High-voltage coil for a 500 VA voltage transformer, connected between two phases of an overhead line. It is cast into epoxy under vacuum.

- 20 kV in, 220 V out; the low-voltage coil has 310 turns.
- It lies round a paper barrier that is Ø131 outside at this place. An earthed screen lies under the paper.
- The core is earthed and wrapped in a 2 mm cushion, which these sizes include. Its side legs stand 146 mm apart, with the coil midway between them, and its return limb begins 108 mm from the coil's axis. At least 20 mm of resin must remain to each.
- A Ø4 lead joins each end of the coil, parallel to the axis and 74 mm above it, and needs 15 mm of depth for its splice.
- Line impulses reach 125 kV, so no sharp edge may face earth.
- One for each switch, 600 a year.

The ratio fixes the turns: 310 × 20,000 / 220 gives 28,200. The current is only 500 / 20,000 = 25 mA, so enamelled copper wire of 0.18 mm runs at 1 A/mm².

The coil is 100 mm long and grows from Ø131 to Ø171, a section of 20 × 100 = 2,000 mm². The wire takes about 28,200 × 0.2² = 1,130 mm² of that with its enamel. The rest is for film between the layers, because neighbouring layers differ by hundreds of volts.

These sizes leave 23 mm to the core's side legs and 22.5 mm to its return limb.

All four edges of the section are rounded to 4 mm. The field crowds at edges, and there the resin would break down first.

The end faces have no sockets for the leads, because the coil would break down at them. Its 20 kV is spread over 20 mm of layers, 1 kV to each millimetre, from the start at the bore to the finish outside. The turns round a socket at the lead's height, 72 to 76 mm from the axis, would thus be 6.5 to 10.5 kV away from the start and 9.5 to 13.5 kV from the finish, yet the lead would fill its socket and leave no room for insulation.

Instead, an insulated flexible tail leaves the first layer at one end, and another leaves the last layer at the other end, so the number of layers must be odd. The first tail is laid on the Ø131 paper, and the paper beyond the coil's end is built up over it. Each tail is spliced to its lead outside the coil's rounded outline, so a smooth metal sleeve of Ø8 × 30 with rounded ends covers the splice. The lead goes 15 mm into it. The sleeve stays 20 mm from the coil, as the core does, because an impulse can put the full 125 kV between a lead and the layers at the coil's other end.

The leads' designer is asked to shorten them to suit. Each lead bends up into its bushing 14 to 22 mm from the coil's end, where a sleeve would not go on and would come too close. The bend and the part parallel to the axis are therefore to be left off, so that the lead ends straight in its bushing, 99 mm above the coil's axis. The sleeve's lower end then lies 85 mm above that axis and 24 mm beyond the coil's end.

CAD program (CadQuery, mm):

```python
"""VT primary, standing on one end: z is the coil's axis, and -x is up in the transformer.

The tails aren't drawn: one leaves the first layer at one end, the other leaves the last layer at the other end, both at the top.
"""

import cadquery as cq

VT_BARRIER = (139, 132)  # outside and length; beyond the coil's ends the paper is built up from 131 to 139
VT_PRIMARY = (171, 100)
VT_PRIMARY_R = 4


def primary_section(start):
    """Its edges are rounded, to ease the field."""
    inner, outer = VT_BARRIER[0] / 2 - VT_PRIMARY_R, VT_PRIMARY[0] / 2
    return (
        cq.Workplane("XY", origin=(0, 0, start))
        .circle(outer)
        .circle(inner)
        .extrude(VT_PRIMARY[1])
        .edges("%CIRCLE")
        .fillet(VT_PRIMARY_R)
    )


piece = primary_section(0)

result = piece
```
